Twelve driven wheels carry a pipe robot that people lift by hand, so each gram counts twelve times. This part is the wheel's core; 240 are needed a year.

- A rubber tyre is moulded onto it, 118 mm outside and 36 mm wide. It must not creep sideways or peel off.
- The axle end is 15 mm, with a 5 × 25 mm key that stands 2 mm out of the shaft.
- On the inner side the wheel sits against a washer of 21 mm outside diameter. On the outer side a 27 mm cap clamps it. These faces are 36 mm apart.
- A fixed bearing boss, 43 mm across, stands 3 mm from the inner face.
- Load: up to 750 N on the wheel and 30 N m through the key.
- It runs wet and gritty, and is handled bare.

Weight and wet point to aluminium 6061. The key decides whether it is strong enough: 30 N m at a 7.5 mm radius is 4 kN, on 20 × 2 mm of straight flank, so 100 MPa. The alloy yields near 275.

The rim has to grip rubber. Two lips of 93 mm, each 2.5 mm thick, hold the tyre between them. The well is 76 mm, and 70 in its middle 26 mm, so the rubber also locks into a step.

Metal between rim and bore is removed from both faces, 11 mm deep outside and 19 inside, which leaves a 6 mm web. At the centre, flat lands of 34 and 26 mm remain for the cap and the washer. Nothing stands past the 36 mm width, so the 3 mm to the bearing boss stays free.

Rim and bore are turned in one chucking to run true. The dishes are milled, the keyway is broached, and tumbling breaks the edges for bare hands.

The model, in CadQuery:

```python
"""Wheel hub."""

import cadquery as cq

LEAD_IN = 0.5
TYRE_W = 36
RIM_D, RIM_LIP, RIM_WELL = 93, 2.5, 76
RIM_WAIST, RIM_WAIST_W = 70, 26  # the well is deeper in its middle
DISH_LEDGE, DISH_STEP, DISH_D, DISH_DEPTH, DISH_FILLET, DOME_D, DOME_R = 70, 3, 64, 11, 3, 34, 8
BACK_DOME_D, BACK_DEPTH = 26, 19  # the inner face has the same ledge and dish, but deeper
WHEEL_SEAT = 15
KEY_W = 5
KEY_HUB = 2.3


def keyway(bore, length, width=KEY_W, depth=KEY_HUB):
    """A hub's keyway on +x, from z = 0."""
    return cq.Workplane("XY").box(bore / 2 + depth, width, length, centered=(False, True, False))


def dish(dome_d, depth):
    """The hollow round the dome on a wheel's face."""
    top, dome, wall = TYRE_W / 2, dome_d / 2, DISH_D / 2
    floor, foot = top - depth, dome + DOME_R
    outline = (
        cq.Workplane("XZ")
        .moveTo(dome, top)
        .lineTo(DISH_LEDGE / 2, top)
        .lineTo(DISH_LEDGE / 2, top - DISH_STEP)
        .lineTo(wall, top - DISH_STEP)
        .lineTo(wall, floor + DISH_FILLET)
        .tangentArcPoint((-DISH_FILLET, -DISH_FILLET))
        .lineTo(foot + DISH_FILLET, floor)
        .tangentArcPoint((-DISH_FILLET, DISH_FILLET))
    )
    if depth > DOME_R + DISH_FILLET:
        outline = outline.lineTo(foot, top - DOME_R)
    return outline.tangentArcPoint((-DOME_R, DOME_R)).close().revolve(360, (0, 0, 0), (0, 1, 0))


def rim_corners():
    half, waist = TYRE_W / 2, RIM_WAIST_W / 2
    side = [(RIM_WAIST, waist), (RIM_WELL, waist), (RIM_WELL, half - RIM_LIP), (RIM_D, half - RIM_LIP), (RIM_D, half)]
    return [(d / 2, -z) for d, z in side[::-1]] + [(d / 2, z) for d, z in side]


half = TYRE_W / 2
seat = WHEEL_SEAT / 2
hub = (
    cq.Workplane("XZ")
    .polyline([
        (seat, -half + LEAD_IN),
        (seat + LEAD_IN, -half),
        *rim_corners(),
        (seat + LEAD_IN, half),
        (seat, half - LEAD_IN),
    ])
    .close()
    .revolve(360, (0, 0, 0), (0, 1, 0))
    .cut(dish(DOME_D, DISH_DEPTH))
    .cut(dish(BACK_DOME_D, BACK_DEPTH).rotate((0, 0, 0), (1, 0, 0), 180))
    .cut(keyway(WHEEL_SEAT, TYRE_W).translate((0, 0, -half)))
)

result = hub
```
